- Job: hold a magnetic tape sensor under a floor-guided robot.
- Datum: the sensor's back face, and the floor.
- Sensor: 160 wide, 30 high, 150 g. Its underside works 25 mm above the floor and needs a few millimetres of height setting. Two M4 threads in its back, 70 apart, 43 above the floor. Midway between them is an M12 socket with a plug of 15 mm diameter.
- Chassis plate: underside 100 above the floor. Two M4 nuts, 70 apart, 54 behind the datum. At one end of the robot the plate is open from the datum to 34 behind it.
- Load: a 50 N knock at the sensor's lower edge.
- Floors are mopped wet.
- 400 a year, all alike.

The sensor reads a weak magnetic field, so a steel bracket is out. I take 2 mm 5052-H32 aluminium, laser cut with one bend and left bare, since it stands mop water.

The foot is 62 mm long because the nuts sit 54 mm back, beyond the opening in the plate. The wall hangs down to 24 mm above the floor and backs the whole height of the sensor.

Two upright slots set the sensor's height. A 20 mm hole between them passes the 12 mm socket and leaves it 4 mm to move up or down.

The knock bends the foot with 50 x 75 = 3,750 N mm. At the screw line the holes leave 91 mm of the 100 mm width, so the stress is about 62 MPa, well below yield.

The model, in build123d:

```python
"""Sensor bracket."""

from itertools import pairwise
from build123d import *

CABLE_CLEAR = 20
CASTOR_H = 100
BRACKET_W, BRACKET_T, BRACKET_Y, BRACKET_FOOT, BRACKET_Z = 100, 2, 150, 62, 24
BRACKET_SCREWS, BRACKET_SCREW_Y = 70, 96
TAPE_Z = 40
CLEAR = {3: 3.4, 4: 4.5, 5: 5.5, 6: 6.6, 8: 9}  # ISO 273
SIDES = (1, -1)


def grid(across, along, at=(0, 0)):
    """The corners of a hole pattern; two holes if one of its sizes is 0."""
    return [(at[0] + x, at[1] + y) for x in sorted({-across / 2, across / 2}) for y in sorted({-along / 2, along / 2})]


def folded(line, thickness, *radii):
    """Section of a sheet that is bent along this middle line; one inside radius for all bends, one for each, or none for mitres."""
    points = [Vector(p) for p in line]
    normals = [(b - a).normalized().rotate(Axis.Z, 90) for a, b in pairwise(points)]
    shifts = [normals[0], *((a + b) / (1 + a.dot(b)) for a, b in pairwise(normals)), normals[-1]]
    left, right = ([p + shift * way * thickness / 2 for p, shift in zip(points, shifts)] for way in SIDES)
    with BuildSketch() as section:
        Polygon(*left, *reversed(right), align=None)
        for k, (a, b) in enumerate(pairwise(normals) if radii else (), 1):
            inside, outside = (left[k], right[k]) if a.cross(b).Z > 0 else (right[k], left[k])
            radius = radii[(k - 1) % len(radii)]
            fillet(section.vertices().sort_by_distance(outside)[0], radius + thickness)
            fillet(section.vertices().sort_by_distance(inside)[0], radius)
    return section.sketch


def circles(d, points):
    """Round holes of one size."""
    with BuildSketch() as holes:
        with Locations(*points):
            Circle(d / 2)
    return holes.sketch


y, z = -BRACKET_T / 2, CASTOR_H - BRACKET_T / 2
with BuildPart() as bracket:
    with BuildSketch(Plane.YZ):
        add(folded([(-BRACKET_FOOT, z), (y, z), (y, BRACKET_Z)], BRACKET_T, BRACKET_T))
    extrude(amount=BRACKET_W / 2, both=True)
    with Locations(*grid(BRACKET_SCREWS, 0, (0, BRACKET_SCREW_Y - BRACKET_Y))):
        Hole(CLEAR[4] / 2)
    with BuildSketch(Plane.XZ):
        with Locations(*grid(BRACKET_SCREWS, 0, (0, TAPE_Z + 3))):
            SlotCenterToCenter(12, CLEAR[4], rotation=90)  # sets the sensor's height
        add(circles(CABLE_CLEAR, [(0, TAPE_Z + 3)]))
    extrude(amount=BRACKET_T, mode=Mode.SUBTRACT)

result = bracket.part
```
